A motor-driven carriage must stop shortly before its hard stops. Two fixed optical sensors watch for this part, which travels with the carriage. Measure from the carriage's top face and from its lift screw's axis.

- Carriage: flat top, left edge at x -68. M3 threads at x -61, y 9 and 16. A bushing's flange begins at x -52.5.
- Both sensors have a slot 5 mm wide, centred on y 0 and open from x -83 to -71.5. The beam crosses at mid height of the 6.5 mm tall body.
- With the carriage at its upper stop, the upper sensor's body spans z 18.5 to 25. At its lower stop, the lower sensor's spans z -36.5 to -30.
- Each sensor should trip about 2 mm before the stop.
- Fixed plates with their edge at x -68 must be passed freely.
- No load but its own weight. 200 a year.

Two sensors could have two flags, but one upright blade reaches both and fixes their spacing in a single laser cut.

The beams lie at z 21.75 and -33.25 at the stops. The blade runs from z -35 to 24, so it passes each beam by about 2 mm there and trips that much earlier.

The blade is 9 mm wide, from x -82 to -73. That puts it inside the sensors' slots and 5 mm outside the edges of the carriage and the fixed plates. A short bridge, 5 mm above the carriage's face, joins it to a foot 12 mm wide, which ends 2.5 mm short of the bushing's flange.

The foot is bent square to the blade and has two 3.4 mm holes. Two screws stop it from turning, which would swing the blade into a slot's side.

I use 1.2 mm 304 stainless: opaque, stiff enough unloaded, and in no need of paint. It leaves 1.9 mm on each side in the slot.

The model, in build123d:

```python
"""Flag."""

from build123d import *

CUT, KEEP = Mode.SUBTRACT, Mode.INTERSECT
UP = (0, 0, 1)
AFT = (0, 1, 0)
T = 1.2
LIP = 20
EYE_X = -61
FLAG_HOLES = [(EYE_X, 9), (EYE_X, 16)]


def holes(places, d, reach=5):
    with Locations(*places):
        Cylinder(d / 2, 2 * reach, mode=CUT)


def slab(xs, ys, zs, mode=Mode.ADD):
    with Locations((xs[0], ys[0], zs[0])):
        Box(xs[1] - xs[0], ys[1] - ys[0], zs[1] - zs[0], align=Align.MIN, mode=mode)


def flange(start, end, inward, up, height=LIP, t=T, ears=0):
    """A square bend and its leg; start and end lie on the outside corner, and the leg runs past them by its ears."""
    run = Vector(end) - Vector(start)
    plane = Plane(start, x_dir=inward, z_dir=Vector(inward).cross(Vector(up)))
    with BuildSketch(plane) as bend:
        with Locations((2 * t, 2 * t)):
            Circle(2 * t)
            Circle(t, mode=CUT)
        Rectangle(2 * t, 2 * t, align=Align.MIN, mode=KEEP)
    extrude(bend.sketch, run.length, dir=run)
    with BuildSketch(Plane(Vector(start) - run.normalized() * ears, x_dir=inward, z_dir=plane.z_dir)) as leg:
        with Locations((0, 2 * t)):
            Rectangle(t, height - 2 * t, align=Align.MIN)
    extrude(leg.sketch, run.length + 2 * ears, dir=run)


with BuildPart() as flag:
    slab((EYE_X - 6, EYE_X + 6), (2 * T - T / 2, 20), (0, T))
    flange((EYE_X - 6, -T / 2, 0), (EYE_X + 6, -T / 2, 0), AFT, UP, 14)
    slab((EYE_X - 12, EYE_X), (-T / 2, T / 2), (5, 14))
    slab((EYE_X - 21, EYE_X - 12), (-T / 2, T / 2), (-35, 24))
    holes(FLAG_HOLES, 3.4)

result = flag.part
```
